- Carries two batteries and a power unit in the nose of a UAV.
- Datum: the front frame's centre plane and the aircraft's middle. A second frame stands 850 aft; both are 6.4 thick.
- Two square tubes, 30 wide, run fore and aft with their centres 215 to each side. Their tops are level and carry the floor.
- Batteries: 10.5 kg each, 250 long and 170 wide, centred 190 aft and 95 to each side. M5 threads in their undersides lie at ±113 by ±73.
- Power unit: 4.8 kg, centred 580 aft; M5 threads at ±108 by ±138.
- Worst load: 2.5 g.
- One per aircraft, 24 a year.

The boxes bring their own threads, so all the floor needs is clearance holes and enough stiffness between the tubes. A flat laser-cut sheet of 3.04 mm 6061-T6 does that without bends or inserts.

It is 460 mm wide, to the outer faces of both tubes, which gives a 30 mm bonding strip on each side. Its length of 843 mm stops 0.1 mm short of each frame.

Twelve 5.5 mm holes take M5 screws from below. Under each box I cut a 110 mm opening to save weight. The worst place is beside a battery's opening: at 2.5 g the bending there is about 18 N m on the 140 mm of sheet that remains, or some 80 MPa. 6061-T6 yields at about 240, so the openings are affordable.

The part in CadQuery (millimetres):

```python
"""Battery floor. x runs aft from the aircraft's nose tip, 550 ahead of the front frame's centre plane; z = 0 is the floor's underside."""

import cadquery as cq

LEFT, RIGHT = -1, 1
SIDES = (LEFT, RIGHT)
DECK = 3.04
PLATE = 6.35
BOND = 0.1
NOSE_FRAME_X = 550
CHIN_FRAME_X = 1400
LONGERON = 30
LOWER_LONGERON = (215, 840)

BATTERY = (250, 170, 170)
POWER_UNIT = (240, 300, 100)
BATTERY_XY, POWER_UNIT_XY = ((740, -95), (740, 95)), (1130, 0)


def feet(box, at=(0, 0)):
    return [(at[0] + i * (box[0] / 2 - 12), at[1] + j * (box[1] / 2 - 12)) for i in SIDES for j in SIDES]


FLOOR_SCREWS = [p for at in BATTERY_XY for p in feet(BATTERY, at)] + feet(POWER_UNIT, POWER_UNIT_XY)

half = LOWER_LONGERON[0] + LONGERON / 2
floor = (
    cq.Workplane("XY")
    .moveTo((NOSE_FRAME_X + CHIN_FRAME_X) / 2, 0)
    .rect(CHIN_FRAME_X - NOSE_FRAME_X - PLATE - 2 * BOND, 2 * half)
    .extrude(DECK)
    .edges("|Z")
    .fillet(4)
    .pushPoints(FLOOR_SCREWS)
    .circle(5.5 / 2)
    .cutThruAll()
    .pushPoints([*BATTERY_XY, POWER_UNIT_XY])
    .circle(110 / 2)
    .cutThruAll()
)

result = floor
```
